A watt-hour meter plugs into four contacts; a two-meter box has eight, so 160,000 are needed a year. Each grips one blade and passes 200 A, in an outdoor box at up to 60 °C plus its own heat.

Heights are from the contact's seat, positions from its centre.

- The blade is 19 mm wide and 2.4 mm thick. It enters from the front, on centre.
- A square neck, 8.4 mm across and parallel to the blade, stands 1.5 mm out of the seat and must keep the contact from turning.
- An M6 bolt from behind clamps it. The bolt and its 10 x 18 mm nut plate reach 8.5 mm high.
- A separate steel spring, 14.8 mm wide and 18 mm long, stands inside under the nut. Its tips press from both sides, 22.5 mm high and 2.5 mm off centre.
- Aim for about 90 N on each side of the blade.
- 334 N hung on the meter puts 84 N on each contact, along the blade's width. The rim of the cover's opening, round the meter, takes what the contacts can't hold.

Grip at temperature decides the material. Plain copper softens its hold when hot; CuCr1Zr keeps more of it and still conducts well. The steel spring backs it up.

The jaw is a U of 1.5 mm strip whose ends fold back inward and hang as two leaves, 2 mm apart. A 2.4 mm blade spreads each by 0.2 mm. The folds' crests are 7.4 mm apart and lead the blade in. Behind each leaf 2.4 mm stays free for the spring's tip. I estimate 90 N on each leaf, still to be tested.

A 1.3 mm slit through folds and leaves gives four contact fingers, joined again at the leaves' ends. The leaves keep 2 x 1.5 x 19.7 = 59 mm² there, or 3.4 A/mm².

The base is 18 mm wide to hold spring and nut; above them the walls step inward. Its 8.6 mm square hole fits the neck. At 21 mm long, the jaw covers the whole blade. It is open at both ends, so only friction holds the blade along its width: at a coefficient of 0.3 that is 2 x 90 x 0.3 = 54 N, short of the 84 N. Beyond that the blade slides until the meter rests on the cover's rim.

160,000 a year suit strip 21 mm wide, the jaw's length, pierced, cropped and folded on a multi-slide, then tinned.

The model, in CadQuery:

```python
"""Jaw. A U whose leaves fold inward: the folds lead the blade in, and the slit gives four contact fingers."""

import math

import cadquery as cq

JAW_GAP = 2
KEY_HOLE = 8.6
JAW_T, JAW_R, JAW_L, JAW_W, JAW_H, SLIT_W, SLIT_FROM = 1.5, 1.2, 21, 18, 27, 1.3, 17.5

LEAF_X = (JAW_GAP + JAW_T) / 2
FOLD_X = LEAF_X + JAW_T + 2 * JAW_R
JAW_WALL_X = (JAW_W - JAW_T) / 2

# Bends: inner and outer radius, and the centres of the two that set the wall inward
R_IN, R_OUT = JAW_R, JAW_R + JAW_T
R_MID = JAW_R + JAW_T / 2
LEAN = math.atan2(JAW_WALL_X - FOLD_X, 13.5 - 10.5)
SETBACK = R_MID * math.tan(LEAN / 2)
LOW_X, LOW_Z = JAW_WALL_X - R_MID, 10.5 - SETBACK
HIGH_X, HIGH_Z = FOLD_X + R_MID, 13.5 + SETBACK
COS, SIN = math.cos(LEAN), math.sin(LEAN)

# Right half of the bent strip
half = (
    cq.Workplane("XZ")
    # outer skin, from the floor up to the fold
    .moveTo(0, 0)
    .lineTo(LOW_X, 0)
    .tangentArcPoint((JAW_W / 2, R_OUT), relative=False)
    .lineTo(JAW_W / 2, LOW_Z)
    .tangentArcPoint((LOW_X + R_OUT * COS, LOW_Z + R_OUT * SIN), relative=False)
    .lineTo(HIGH_X - R_IN * COS, HIGH_Z - R_IN * SIN)
    .tangentArcPoint((HIGH_X - R_IN, HIGH_Z), relative=False)
    .lineTo(FOLD_X + JAW_T / 2, JAW_H - R_OUT)
    .tangentArcPoint((JAW_GAP / 2, JAW_H - R_OUT), relative=False)
    # end of the leaf
    .lineTo(JAW_GAP / 2, 14.5)
    .lineTo(JAW_GAP / 2 + JAW_T, 14.5)
    # inner skin, back down to the floor
    .lineTo(JAW_GAP / 2 + JAW_T, JAW_H - R_OUT)
    .tangentArcPoint((FOLD_X - JAW_T / 2, JAW_H - R_OUT), relative=False)
    .lineTo(HIGH_X - R_OUT, HIGH_Z)
    .tangentArcPoint((HIGH_X - R_OUT * COS, HIGH_Z - R_OUT * SIN), relative=False)
    .lineTo(LOW_X + R_IN * COS, LOW_Z + R_IN * SIN)
    .tangentArcPoint((LOW_X + R_IN, LOW_Z), relative=False)
    .lineTo(JAW_W / 2 - JAW_T, R_OUT)
    .tangentArcPoint((LOW_X, JAW_T), relative=False)
    .lineTo(0, JAW_T)
    .close()
    .extrude(JAW_L / 2, both=True)
)

slit = cq.Workplane("XY", origin=(0, 0, JAW_H)).box(JAW_W, SLIT_W, 2 * (JAW_H - SLIT_FROM))
key_hole = cq.Workplane("XY").box(KEY_HOLE, KEY_HOLE, 2 * JAW_T)

jaw = half.mirror("YZ", union=True).cut(slit).cut(key_hole)

result = jaw
```
